Between a hydraulic motor's valve and its gear set stands a plate that passes oil and limits the valve's end movement. Sizes in mm from its front face and the motor's axis; angles anticlockwise seen from the rear.

- In front: a body with a 30 bore, in which a spool turns, its end ring from radius 7.8 to 15. An O-ring 54 x 1.5 in a groove of the body seals on this part's front face.
- Behind: a rotor with 0.02 of side play in all, sliding on this part, and a fixed ring. That joint is sealed by an O-ring 54 x 1.5.
- Through the middle: a coupling shaft with a 14.6 crown at assembly; in use its neck sweeps to radius 7.5.
- Oil: five 5 mm ways at radius 19.5, every 72° from 90°; two 6 mm ways at radius 22, 126° and 270°.
- Three M8 screws, 25 kN each, radius 22, at 54°, 198° and 342°, in holes that lead to the drain; 3 mm dowels, radius 23.8, at 107° and 289°.
- Pressure peaks of 200 bar; guard tube of 70 bore.

Rotor and spool both rub on this plate, so it is 16MnCr5, turned from bar, drilled, case hardened and ground flat on both faces.

The 16 mm centre hole passes the coupling's crown and leaves 0.5 mm round its swinging neck. The plate then overhangs the 30 mm bore by 7 mm. At 5 mm thick, a strip of that overhang under 200 bar sees 6 x 20 x 7² / 2 / 5² = 118 MPa and bends about 3 microns, well inside the rotor's side play.

The oil ways go straight through. Screw holes are 8.4 mm. Dowel holes are 3.1 mm, with a chamfer on the front face, which meets the dowels first.

The rear face has the O-ring groove, 1.15 mm deep, with shallow vents to the screw holes. Seepage escapes there and doesn't load the joint with supply pressure. The outside is 60 mm.

The model, in CadQuery:

```python
"""Distributor plate. Stops the spool, and leads each passage of the housing into its chamber."""

from math import cos, radians, sin
import cadquery as cq

BODY_D = 60
SEAM_CHAMFER = 0.3
PLATE_T = 5
LEAD_IN = 0.4  # chamfer of the centre hole and the dowel holes, on the front face
ROTOR_LOBES = 4
RING_LOBES = ROTOR_LOBES + 1
ROTOR_ANGLE = 90  # where the rotor stands in its orbit, one lobe deep in a chamber
CHAMBER_ANGLES = [ROTOR_ANGLE + k * 360 / RING_LOBES for k in range(RING_LOBES)]
LOBE_ANGLES = [a + 180 / RING_LOBES for a in CHAMBER_ANGLES]
CHAMBER_WAY_R, CHAMBER_WAY_D = 19.5, 5
STACK_R = 22
WAY_ANGLES = (LOBE_ANGLES[0], LOBE_ANGLES[2])  # ports A and B
SCREW_ANGLES = (LOBE_ANGLES[1], LOBE_ANGLES[3], LOBE_ANGLES[4])
WAY_D = 6
SCREW_HOLE_D = 8.4  # ISO 273, fine
O_GROOVE = (53.8, 57.8, 1.15)  # inside, outside, depth
VENT_W, VENT_DEPTH = 1.6, 0.4  # from each O-ring to the screw holes, and so to the drain: no joint stands at working pressure
VENT_ENDS = (STACK_R + 3, sum(O_GROOVE[:2]) / 4)
DOWEL_R, DOWEL_ASIDE = 23.8, 19  # degrees beside the oil ways
DOWELS = [(DOWEL_R, WAY_ANGLES[0] - DOWEL_ASIDE), (DOWEL_R, WAY_ANGLES[1] + DOWEL_ASIDE)]
DOWEL_HOLE_D = 3.1
PLATE_HOLE_D = 16  # of the distributor plate


def polar(r, angle):
    return (r * cos(radians(angle)), r * sin(radians(angle)))


def o_ring_groove(body, face_z):
    """Face groove for an O-ring 54 x 1.5, vented to the three screw holes."""
    inside, outside, depth = O_GROOVE
    face = cq.Workplane("XY", origin=(0, 0, face_z))
    body = body.cut(face.circle(outside / 2).circle(inside / 2).extrude(-depth))
    start, end = VENT_ENDS
    for a in SCREW_ANGLES:
        vent = face.pushPoints([polar((start + end) / 2, a)]).slot2D(end - start + VENT_W, VENT_W, a)
        body = body.cut(vent.extrude(-VENT_DEPTH))
    return body


def stack_holes(body, dowel_d=DOWEL_HOLE_D):
    """The screws, the oil ways and the dowels pass through every plate."""
    return (
        body.copyWorkplane(cq.Workplane("XY", origin=(0, 0, PLATE_T)))
        .pushPoints([polar(STACK_R, a) for a in SCREW_ANGLES])
        .hole(SCREW_HOLE_D)
        .pushPoints([polar(STACK_R, a) for a in WAY_ANGLES])
        .hole(WAY_D)
        .pushPoints([polar(*at) for at in DOWELS])
        .hole(dowel_d)
    )


def dowel_lead_ins(body):
    """Chamfers the dowel holes in the face at z = 0, which meets the dowels first."""
    return body.faces("<Z").edges(cq.selectors.RadiusNthSelector(0)).chamfer(LEAD_IN)


DISTRIBUTOR_RIM = [(BODY_D / 2 - SEAM_CHAMFER, 0), (BODY_D / 2, SEAM_CHAMFER), (BODY_D / 2, PLATE_T)]

plate = (
    cq.Workplane("XZ")
    .polyline([(PLATE_HOLE_D / 2, LEAD_IN), (PLATE_HOLE_D / 2 + LEAD_IN, 0), *DISTRIBUTOR_RIM, (PLATE_HOLE_D / 2, PLATE_T)])
    .close()
    .revolve(360, (0, 0, 0), (0, 1, 0))
)
plate = o_ring_groove(plate, PLATE_T)
plate = stack_holes(plate)
plate = dowel_lead_ins(plate)
plate = (
    plate.copyWorkplane(cq.Workplane("XY", origin=(0, 0, PLATE_T)))
    .pushPoints([polar(CHAMBER_WAY_R, a) for a in CHAMBER_ANGLES])
    .hole(CHAMBER_WAY_D)
)

result = plate
```
